This is the shaft that joins a small boat's rudder blade to its tiller. Measure upward from the blade's top edge:

- Blade: socket 32 deep. A 1.5 mm cross pin lies 14 below the edge, athwart the boat with the rudder straight.
- Lower bush: begins 1 mm up, bore 4.
- Upper bush: bore 4 up to 83, then a lip seal for a 4 mm shaft.
- Tiller: 8 thick, from 85.9 to 93.9, bore 4. Its M3 set screw points 53 degrees forward of starboard.

The blade swings 35 degrees each way. It sees up to 19 N sideways at mid-height, 22.5 below its edge. Normal steering takes 0.2 N m at most, but a jammed blade can meet the servo's 1.27 N m stall, while the link pulls 78 N sideways at 95.9. The lower end is always wet when afloat. We need 300 a year.

Bushes and seal are both made for a 4 mm shaft, so the stock is 3.96 in diameter, which leaves 0.04 to turn in. Stainless 316 suits the end that stays under water. The part is turned to 125.9 long, from the bottom of the blade's socket to the top of the tiller, with 0.4 chamfers that spare the seal's lip.

In normal steering, bending peaks at the lower bush: 19 x 23.5 = 450 N mm, or 73 MPa. At servo stall it peaks at the upper bush: 78 x 12.9 / 6.1 = 165 MPa, with 104 MPa in shear. Together these make √(165² + 3 x 104²) = 244 MPa, but annealed 316 yields at about 205, so a stock of plain 316 would begin to yield. It is therefore made from cold-drawn 316 bar with a yield strength of at least 400 MPa, 1.6 times that stress. Flat and pin hole weaken the stock further, so a jammed-rudder test is needed.

A set screw on a round shaft would slip and raise a burr. A milled flat, 0.5 deep over the top 8 mm, gives it a seat.

The 1.55 pin hole is 18 from the lower end. Its axis lies 53 degrees from the flat's normal, so the blade points straight when the tiller points to starboard.

The part in OpenSCAD (millimetres):

```openscad
// Rudder stock, z up from its lower end: the blade's top edge lies at z = 32.
//
// The flat faces +y, which in the boat is 53 degrees forward of starboard.
// Material: cold-drawn stainless 316, yield strength at least 400 MPa.

$fn = 96;
eps = 0.01;

CHAMFER = 0.4;
HOPPER_TILT = 2;
OUTER_SLOPE = 29;
CROSS_ANGLE = HOPPER_TILT - OUTER_SLOPE;
LEVER_ANGLE = 190;
LEVER_T = 8;
FLAT_DEPTH = 0.5;
SET_ANGLE = CROSS_ANGLE + 270 - LEVER_ANGLE;  // 53, from the tiller's arm to its set screw; the levers of the boat's bait hoppers share this angle
CROSS_PIN_HOLE = 1.55;
SHAFT_D = 3.96;
GLAND_HEAD = [11, 4];
THRUST_T = 0.8;
END_PLAY = 0.1;
BLADE_TOP = -1.5;
STOCK_GRIP = 32;
BLADE_PIN_DEPTH = 14;
RUDDER_TUBE_Z = 1.5;
RUDDER_TUBE_L = 78;
STOCK_ANGLE = SET_ANGLE - 90;  // the tiller points to starboard, its set screw forward
TILLER_Z = RUDDER_TUBE_Z + RUDDER_TUBE_L + GLAND_HEAD[1] + THRUST_T + END_PLAY;
STOCK_L = TILLER_Z + LEVER_T - BLADE_TOP + STOCK_GRIP;

// A round piece from its half section [r, z].
module turned(profile) {
    rotate_extrude()
        polygon(profile);
}

// What the mill takes off a shaft's upper end for a set screw, on its +y side.
module flat(d, z0, z1) {
    translate([-d, d / 2 - FLAT_DEPTH, z0])
        cube([2 * d, d, z1 - z0 + eps]);
}

r = SHAFT_D / 2;

difference() {
    turned([
        [0, 0],
        [r - CHAMFER, 0],
        [r, CHAMFER],
        [r, STOCK_L - CHAMFER],
        [r - CHAMFER, STOCK_L],
        [0, STOCK_L]
    ]);
    rotate([0, 0, -STOCK_ANGLE])
        translate([0, 0, STOCK_GRIP - BLADE_PIN_DEPTH])
            rotate([0, 90, 0])
                cylinder(d = CROSS_PIN_HOLE, h = SHAFT_D + 2 * eps, center = true);
    flat(SHAFT_D, STOCK_L - LEVER_T, STOCK_L);
}
```
